- Closes the greasing window in the side of a press drive. A fitter opens it in the press, reaches two grease nipples behind it and shuts it again, with no loose small parts to drop.
- Window: 56 x 22 mm, corners R6, outer edge chamfered 0.8, in a flat steel wall. Datum: its centre, on the outer face.
- Moving parts pass 10.5 mm behind that face; nothing may touch them.
- The flat wall ends 21.9 mm below the datum.
- Must keep out dust and oil mist, 10 to 40 °C, and be easy to find on the machine.
- 200 a year.

With no screws allowed to get lost, the seal itself has to hold the cap. A plug of 55.8 x 21.8 mm enters the window with 0.1 mm all round. A groove round it takes a greased 1.5 mm O-ring in 1.3 mm of room. That 13% squeeze both seals and grips.

The plug is 6 mm deep, well short of the moving parts, and hollow, with 1.7 mm left behind the groove. The flange, 76 x 38 x 2.5 mm, laps the window by 10 mm at the ends and 8 mm at the sides, and stays on the flat wall. Under each end is a notch, 10 wide and 1.2 deep, for a screwdriver.

I mill it from red acetal sheet. The colour marks the greasing point without paint, the material doesn't mind oil, and a few hundred pieces don't pay for a mould.

CAD program (build123d, mm):

```python
"""Grease cap. A flat cap with a hollow plug, which points along +Z into the port."""

from build123d import *

EASY = 0.1  # clearance all round the plug in the port
CAP_L = 76
CAP_W = 38
CAP_T = 2.5
CAP_R = 2
PRY_L, PRY_W, PRY_H, PRY_R = 6, 10, 1.2, 3  # a notch for a screwdriver under each end
PORT_L, PORT_W, PORT_R, PLUG_H, PLUG_WALL = 56, 22, 6, 6, 3
CORD_ROOM = 1.3
CORD_GROOVE_W = 2
CORD_Z = 3


def in_port(inset):
    """Length, width and corner radius of an outline so far inside the grease port."""
    return PORT_L - 2 * inset, PORT_W - 2 * inset, PORT_R - inset


PLUG, PLUG_HOLLOW = in_port(EASY), in_port(PLUG_WALL)

with BuildPart() as cap:
    with BuildSketch():
        RectangleRounded(CAP_L, CAP_W, CAP_R)
    extrude(amount=-CAP_T)
    with BuildSketch(), GridLocations(CAP_L, 0, 2, 1):
        RectangleRounded(2 * PRY_L, PRY_W, PRY_R)
    extrude(amount=-PRY_H, mode=Mode.SUBTRACT)
    with BuildSketch():
        RectangleRounded(*PLUG)
    extrude(amount=PLUG_H)
    chamfer(cap.edges().group_by(Axis.Z)[-1], 0.5)
    with BuildSketch():
        RectangleRounded(*PLUG_HOLLOW)
    extrude(amount=PLUG_H, mode=Mode.SUBTRACT)
    with BuildSketch(Plane.XY.offset(CORD_Z)):
        Rectangle(CAP_L, CAP_W)
        RectangleRounded(*in_port(CORD_ROOM), mode=Mode.SUBTRACT)
    extrude(amount=CORD_GROOVE_W / 2, both=True, mode=Mode.SUBTRACT)

result = cap.part
```
